- One design must close both the front and the rear of an indoor robot.
- Datum: outer face and the robot's centreline; heights from the floor, depths inward.
- Behind it at height 260: the lenses of two cameras at the front, or a row of buttons 170 mm wide at the rear.
- Fixings at height 197, depth 89: M6 threads 106 mm either side, for screws with an 11 mm collar and a 17 mm head; slots 10.4 × 8.4 mm at 88 mm.
- Casters sweep circles of 104 mm radius about axes 188 mm either side and 100 mm deep, up to height 140.
- Charging contacts pass below, up to height 42.
- Steel stops at depth 60, heights 50 to 72, 43.5 mm either side.
- A scanner at one corner looks out between heights 175 and 216.
- Lamps, 44 × 23 mm, 147 mm either side at height 236.
- A status light, 170 × 15 mm, shines down from height 218 at depth 12.
- Above: a top plate at height 295 and, from 111 mm either side outward, corner bumpers at height 276.
- Knocks from trolleys; 2,000 a year.

Using one moulding at both ends doubles the output of its tool to 2,000 a year. So a single window, 176 × 34 mm, serves the cameras at the front and the 170 mm row of buttons at the rear. The material is PC-ABS, for knocks, in an even 3 mm wall.

The casters leave 84 mm either side of the centreline. Between them the cover therefore narrows to an apron 78 mm either side, whose foot at 48 mm passes over the charging contacts. Outside the apron the lower edge rises to 145 mm, above the swinging casters.

The apron stands 56 mm back, which puts its inner face 1 mm in front of the steel stops. A trolley that hits it pushes on steel almost at once.

A waist 86 mm deep leaves the scanner its view and brings the wall to the fixings. Pegs at 88 mm hold the cover while the two screws go in. Its faces and openings have draft to leave the mould. Only the status light's slot, in the ceiling of the waist, lies across the mould's opening: it needs a slide that draws upward inside the cover.

The model, in CadQuery:

```python
"""End cover."""

from math import atan2, cos, degrees, pi, radians, tan
import cadquery as cq

SIDES = (-1, 1)  # left, right, seen from outside
WALL, COVER_DRAFT, EDGE_DRAFT = 3, 3, 0.7
INSIDE_R = WALL / 2  # where two walls meet
OUTSIDE_R = INSIDE_R + WALL
RIB_T, ROOT_R = 1.8, WALL / 4  # ribs, and the round at the root of ribs and bosses
WAIST_Z0, WAIST_Z1, BAND_Z, PANEL_Z = 175, 216, 275, 293.5
RELIEF, RELIEF_RUN, RELIEF_BLEND, PANEL_LEAN = 15, 13, 9, 6.5  # the raised middle panel
RECESS_Z, RECESS_DEPTH, RECESS_SLOPE = 252, 12, 30  # finger recess under each bumper
LAMP_Z, LAMP_W, LAMP_H, LAMP_R = 236, 44, 23, 6
LAMP_SCREW = 28.5
LAMP_BOARD_Y = 25
COVER_SCREW_Z = 197
COVER_HOLE = 13
PEG_D = 8
PEG_BORE = 4.4
PEG_L = 12
PEG_PITCH = 18
END_COVER = dict(panel=100, half=185, arch=145, waist=86, blind=-1, lamp=147, recess=230, screw=106, light=80, rib=55, apron=56,
                 reliefs=((128, 33, 208, 232), (156, 38, 166, 212)))  # outline of the end covers
CHIN = 28  # the end covers stand back below the waist
APRON_Z, APRON_FOOT, APRON_HALF = 116, 48, 78  # the end covers step back between the casters
APRON_RIB_Z = 78
WINDOW_Z, WINDOW = 260, (176, 34)  # cameras at the front, buttons at the rear
SLOT_Y, SLOT_W = 12, 10  # status light slot in the ceiling of the waist


def at_depth(y):
    """The workplane of a cover at depth y; it faces outward."""
    return cq.Workplane("XZ", origin=(0, y, 0))


def rounded(plane, width, height, radius):
    """Rectangles with rounded corners at the points of a workplane."""
    return plane.rect(width - 2 * radius, height - 2 * radius).offset2D(radius)


def drafted(profile, depth, taper):
    """The wires of a workplane extruded with sharp corners, narrowing by the taper."""
    inset = -abs(depth) * tan(radians(taper))
    move = cq.Location(profile.plane.zDir * depth)
    solids = [
        cq.Solid.makeLoft([wire, wire.offset2D(inset, "intersection")[0].moved(move)])
        for wire in profile.vals()
    ]
    return cq.Workplane(obj=cq.Compound.makeCompound(solids))


def cones(y, points, radius, length, taper):
    """Round bosses or holes from depth y, narrowing by the taper; a positive length runs outward."""
    end = radius - abs(length) * tan(radians(taper))
    solids = [
        cq.Solid.makeCone(radius, end, abs(length), cq.Vector(x, y, z), cq.Vector(0, -length, 0))
        for x, z in points
    ]
    return cq.Workplane(obj=cq.Compound.makeCompound(solids))


def panel_edge(cover, z):
    """Where the raised panel's flank meets the cover's ends at that height."""
    return cover["panel"] + RELIEF_RUN - (PANEL_Z - z) * tan(radians(PANEL_LEAN))


def creases(form, hollow):
    """The sharp inside corners of a cover's form, or its sharp outside edges, but for those of the block that it is cut from."""
    body = form.val()
    box, found = body.BoundingBox(), []
    for edge in body.Edges():
        at = edge.positionAt(0.5)
        if min(at.x - box.xmin, box.xmax - at.x, box.ymax - at.y, at.z - box.zmin, box.zmax - at.z) <= 0.1:
            continue
        faces = edge.ancestors(body, "Face").Faces()
        one, other = faces[0].normalAt(at).normalized(), faces[-1].normalAt(at).normalized()
        if degrees(one.getAngle(other)) > 20 and body.isInside(at + (one - other) * 0.1) == hollow:
            found.append(edge)
    return form.newObject(found)


def finger_recess(cover, s, wall):
    """The room of the recess at that end of a cover; its inner side leans with the raised panel."""
    slope = radians(RECESS_SLOPE)
    grow, low, high = wall * tan(pi / 4 - slope / 2) + tan(slope), RECESS_Z, PANEL_Z + 60
    inner, outer = lambda z: panel_edge(cover, z) + 8 - grow, cover["recess"] + grow
    mouth = [(s * x, z) for x, z in ((inner(low), low - grow), (outer, low - grow), (outer, high), (inner(high), high))]
    room = drafted(at_depth(RELIEF + wall - 1).polyline(mouth).close(), -RECESS_DEPTH - 1, RECESS_SLOPE)
    return (
        room.edges()
        .filter(lambda e: e.Center().y > RELIEF + wall and e.Center().z < high - RECESS_DEPTH)
        .fillet(INSIDE_R + wall)
    )


def cover_form(cover, wall=0):
    """All that lies behind the outer face of a cover, or behind its inner face with wall; the rounds of the two faces keep the wall even."""
    span, back, high, draft = cover["half"] + 60, cover["waist"] + 40, PANEL_Z + 40, tan(radians(COVER_DRAFT))
    flank, blind = degrees(atan2(RELIEF_RUN, RELIEF)), cover["blind"]
    shift = wall * (1 / cos(radians(flank)) - tan(radians(flank)))
    front = RELIEF + wall
    form = cq.Workplane().box(2 * span, back - front, high, centered=(True, False, False)).translate((0, front, 0))
    # raised middle panel
    edge = [(panel_edge(cover, z) - shift, z) for z in (-40, high + 40)]
    panel = at_depth(front).polyline([*edge, *[(-x, z) for x, z in reversed(edge)]]).close()
    block = cq.Workplane().box(2 * span, back + 5, high, centered=(True, False, False)).translate((0, -5, 0))
    form = form.union(drafted(panel, RELIEF, flank)).intersect(block)
    form = creases(form, hollow=False).fillet(RELIEF_BLEND - wall)
    form = creases(form, hollow=True).fillet(RELIEF_BLEND + wall)
    # the waist, through which the scanners look
    deep = cover["waist"] + wall
    low, top = WAIST_Z0 - wall, WAIST_Z1 + wall
    waist = [(-5, low - 5 * draft), (deep, low + deep * draft), (deep, top - deep * draft), (-5, top + 5 * draft)]
    form = form.cut(cq.Workplane("YZ").polyline(waist).close().extrude(span + 5, both=True))
    step, under, chin = cover["apron"] + wall, APRON_Z + wall, CHIN + wall
    steps = [(-5, -5), (step, -5), (step, under - step * draft), (chin, under - chin * draft), (chin, COVER_SCREW_Z), (-5, COVER_SCREW_Z)]
    form = form.cut(cq.Workplane("YZ").polyline(steps).close().extrude(span + 5, both=True))
    end = cover["half"] - wall - (RELIEF + 5) * draft
    plan = [(blind * end, -5), (blind * (end + (deep + 5) * draft), deep), (blind * (span + 5), deep), (blind * (span + 5), -5)]
    form = form.cut(cq.Workplane("XY", origin=(0, 0, COVER_SCREW_Z)).polyline(plan).close().extrude(high))
    for s in SIDES:
        form = form.cut(finger_recess(cover, s, wall))
    form = creases(form, hollow=False).fillet(OUTSIDE_R - wall)
    return creases(form, hollow=True).fillet(INSIDE_R + wall)


def cover_outline(cover):
    """The edge of a cover, seen from outside."""
    half, shoulder = cover["half"], cover["panel"] + 10
    skirt = [(APRON_HALF - 6, APRON_FOOT), (APRON_HALF, APRON_Z + 5)]
    lower = [*skirt, (shoulder - 2, cover["arch"]), (half, cover["arch"])]
    upper = [(shoulder, BAND_Z), (shoulder, PANEL_Z)]
    past = half + 26
    closed = [*lower, (half, WAIST_Z0 + 5), (past, WAIST_Z0 + 5), (past, BAND_Z), *upper]
    opened = [*lower, (half, BAND_Z), *upper]
    return [(cover["blind"] * x, z) for x, z in closed] + [(-cover["blind"] * x, z) for x, z in reversed(opened)]


def light_slot(cover):
    """Plan of the status light's slot."""
    return rounded(cq.Workplane("XY", origin=(0, SLOT_Y, WAIST_Z1 - 8)), 2 * cover["light"], SLOT_W, 2)


def cover_shell(cover, window):
    """A moulded cover with its waist, lamp windows, bosses and ribs."""
    deep = cover["waist"] + WALL
    lamps = [(s * cover["lamp"], LAMP_Z) for s in SIDES]
    bosses = [(x + s * LAMP_SCREW, z) for x, z in lamps for s in SIDES]
    shell = cover_form(cover).cut(cover_form(cover, WALL))
    shell = shell.intersect(drafted(at_depth(-1).polyline(cover_outline(cover)).close(), -deep - 3, EDGE_DRAFT))
    # room for the scanner
    for x, y, z0, z1 in cover["reliefs"]:
        far = x * 2
        relief = at_depth(deep + 2).polyline([(x, z0), (far, z0), (far, z1), (x, z1)]).close()
        shell = shell.cut(drafted(relief, deep + 2 - y, 1))
    # ribs behind the skirt
    low, top = APRON_FOOT + 4, APRON_Z - OUTSIDE_R - 2
    rib, root = cover["rib"], cover["apron"] + WALL
    uprights = at_depth(root - WALL / 2).pushPoints([(s * rib, (low + top) / 2) for s in SIDES]).rect(RIB_T, top - low)
    crossbar = at_depth(root - WALL / 2).center(0, APRON_RIB_Z).rect(2 * rib, RIB_T)
    shell = shell.union(drafted(uprights, -9, 1)).union(drafted(crossbar, -9, 1))
    shell = shell.edges(
        cq.selectors.BoxSelector((-rib - 2, root - 0.1, low - 0.5), (rib + 2, root + 0.1, top + 0.5))
    ).fillet(ROOT_R)
    # lamp windows, and bosses for their boards
    inside = RELIEF + WALL
    shell = shell.cut(drafted(rounded(at_depth(inside + 1).pushPoints(lamps), LAMP_W + 0.6, LAMP_H + 0.6, LAMP_R + 0.3), WALL + 2, 1))
    shell = (
        shell.edges()
        .filter(
            lambda e: abs(e.Center().y - inside) < 0.1
            and abs(abs(e.Center().x) - cover["lamp"]) < LAMP_W / 2 + 1
            and abs(e.Center().z - LAMP_Z) < LAMP_H / 2 + 1
        )
        .chamfer(0.3)  # leads the lens in, and clears the round under its shoulder
    )
    shell = shell.union(cones(RELIEF + WALL / 2, bosses, 3.3, RELIEF + WALL / 2 - LAMP_BOARD_Y, 1))
    shell = (
        shell.edges()
        .filter(
            lambda e: abs(e.Center().y - inside) < 0.1
            and any(abs(e.Center().x - x) < 4 and abs(e.Center().z - z) < 4 for x, z in bosses)
        )
        .fillet(ROOT_R)
    )
    shell = shell.cut(at_depth(LAMP_BOARD_Y).pushPoints(bosses).circle(2.3 / 2).extrude(LAMP_BOARD_Y - RELIEF - 1.5))
    # hollow pegs behind the waist
    pegs = [(s * (cover["screw"] - PEG_PITCH), COVER_SCREW_Z) for s in SIDES]
    shell = shell.union(cones(deep, pegs, PEG_D / 2, -PEG_L, 1).cut(cones(deep, pegs, PEG_BORE / 2, -PEG_L, -1)))
    # screw holes in the waist, and the window
    screws = [(s * cover["screw"], COVER_SCREW_Z) for s in SIDES]
    shell = shell.cut(cones(deep + 0.5, screws, COVER_HOLE / 2, WALL + 1, 1))
    shell = shell.cut(drafted(rounded(at_depth(WALL + 0.5).center(0, WINDOW_Z), *window, 8), WALL + 1, 1))
    return shell.cut(drafted(light_slot(cover), 14, -1))


result = cover_shell(END_COVER, WINDOW)
```
